A 5-inch racing drone needs a propeller that turns anticlockwise seen from above and gives about 8 N at 24,000 rpm from 0.116 N m. Heights are from its seat, an 11 mm face with shallow radial grooves. The 4.99 mm shaft stands up through it; its M5 thread runs from 5 to 14 mm, and a lock nut 6 mm high with an 11 mm flange must engage fully. The next propeller's axis is 155.6 mm away, and the arm lies 17.5 mm below the seat. It will strike grass and gates often, so it should be tough and cheap. With spares left out, that makes 4,000 a year.

Twisted blades at this volume mean injection moulding, and polycarbonate survives knocks. Three blades reach 129 mm across, which leaves 26.5 mm to an equal neighbour.

At 46 mm radius a blade is set at about 18°. It thins from 3.8 mm at the root to 1 mm at the tip. The trailing edge ends in a 0.5 mm land, so that the mould fills; a finer edge would need less torque.

At 25,000 rpm a blade of about 1.2 g, centred 31 mm out, pulls with some 255 N. On about 22 mm² of root that is near 12 MPa, well under the plastic's strength. A 1 mm fillet eases the root.

The hub is 13.5 mm wide and 7 mm high, so the nut still finds full thread. Its 5 mm bore is a push fit on the shaft. Three pockets between the blades thin the heavy hub wall, and hub and pockets have 1° of draft.

The model, in FreeCAD:

```python
"""Propeller CCW. It turns anticlockwise, seen from above."""

import math
import FreeCAD as App
import Part
from FreeCAD import Vector

LEAD_IN = 0.3
HUB_D, HUB_H, HUB_BORE, BLADES = 13.5, 7, 5, 3  # the bore is a push fit on the 5 mm propeller shaft
HUB_EDGE, ROOT_FILLET = 0.3, 1
POCKET_D, POCKET_R, POCKET_DEPTH = 2, 4.6, 4.5  # one between each two blades
DRAFT = 1
TRAIL_T = 0.5  # the land at the trailing edge; the section stays full up to its last tenth, so that the mould fills
FOIL = [(0, 0), (0.015, 0.38), (0.07, 0.72), (0.16, 0.92), (0.3, 1), (0.55, 0.88), (0.8, 0.68), (0.9, 0.56), (1, 0)]
BLADE = [(4.8, 3.8, -3.8, 4.1, 1.8, 3.8, 0), (9, 4.7, -4.7, 5.2, 1.5, 2.9, 0.2), (15, 6.6, -6.7, 6.8, 1.1, 2.1, 0.4),
         (22, 7.8, -7.7, 7.6, 1.0, 1.8, 0.5), (30, 8.4, -7.8, 7.6, 1.2, 1.6, 0.5), (38, 8.3, -7.0, 6.9, 1.4, 1.5, 0.4),
         (46, 7.8, -5.6, 5.9, 1.6, 1.4, 0.3), (53, 6.9, -4.1, 4.8, 1.7, 1.3, 0.3), (58, 6.0, -2.9, 4.0, 1.7, 1.2, 0.2),
         (61.5, 4.5, -2.3, 3.1, 1.5, 1.2, 0.1), (63.5, 2.2, -2.1, 2.2, 1.3, 1.1, 0), (64.5, 0, -2.2, 1.5, 1.1, 1.0, 0)]
ORIGIN, UP = Vector(0, 0, 0), Vector(0, 0, 1)


def blade_point(row, share, rise=0):
    """A point over a blade's mean line, at a share of the chord from the leading edge."""
    radius, lead_y, trail_y, lead_z, trail_z, _, camber = row
    mean = lead_z + (trail_z - lead_z) * share + 4 * camber * share * (1 - share)
    return Vector(radius, lead_y + (trail_y - lead_y) * share, mean + rise)


def blade_section(row):
    """An aerofoil: along its back to the round nose, along its face, and round the thin trailing edge."""
    thickness = row[5] - 0.3 * TRAIL_T
    stations = [(share, fullness, 1) for share, fullness in FOIL[::-1]] + [(share, fullness, -1) for share, fullness in FOIL[1:]]
    points = [blade_point(row, share, side * (TRAIL_T * share + thickness * fullness) / 2) for share, fullness, side in stations]
    curve = Part.BSplineCurve()
    curve.interpolate(Points=points, Parameters=[1 - side * math.sqrt(share) for share, _, side in stations])
    skin = curve.toShape()
    start, end = points[0], points[-1]
    reach = 2 * TRAIL_T / 3
    tail = Part.BezierCurve()
    tail.setPoles([end, end + skin.tangentAt(skin.LastParameter) * reach,
                   start - skin.tangentAt(skin.FirstParameter) * reach, start])
    return Part.Wire([skin, tail.toShape()])


# solid, not ruled, not closed, up to degree 8
blade = Part.makeLoft([blade_section(row) for row in BLADE], True, False, False, 8)
taper = math.tan(math.radians(DRAFT))

# the hub's seam lies between two blades
hub = Part.makeCone(HUB_D / 2, HUB_D / 2 - HUB_H * taper, HUB_H).rotated(ORIGIN, UP, 180)
propeller = hub.fuse([blade.rotated(ORIGIN, UP, i * 360 / BLADES) for i in range(BLADES)])

roots = [e for f in propeller.Faces if isinstance(f.Surface, Part.Cone)
         for e in f.Edges if isinstance(e.Curve, Part.BSplineCurve)]
propeller = propeller.makeFillet(ROOT_FILLET, roots)
rim = [e for e in propeller.Edges if isinstance(e.Curve, Part.Circle) and abs(e.CenterOfMass.z - HUB_H) < 0.01]
propeller = propeller.makeFillet(HUB_EDGE, rim)

propeller = propeller.cut(Part.makeCylinder(HUB_BORE / 2, HUB_H))
propeller = propeller.cut(Part.makeCone(HUB_BORE / 2 + LEAD_IN, HUB_BORE / 2, LEAD_IN))
pocket = Part.makeCone(POCKET_D / 2, POCKET_D / 2 - POCKET_DEPTH * taper, POCKET_DEPTH, Vector(POCKET_R, 0, 0))
propeller = propeller.cut([pocket.rotated(ORIGIN, UP, (180 + i * 360) / BLADES) for i in range(BLADES)])

result = propeller
Part.show(result)
```
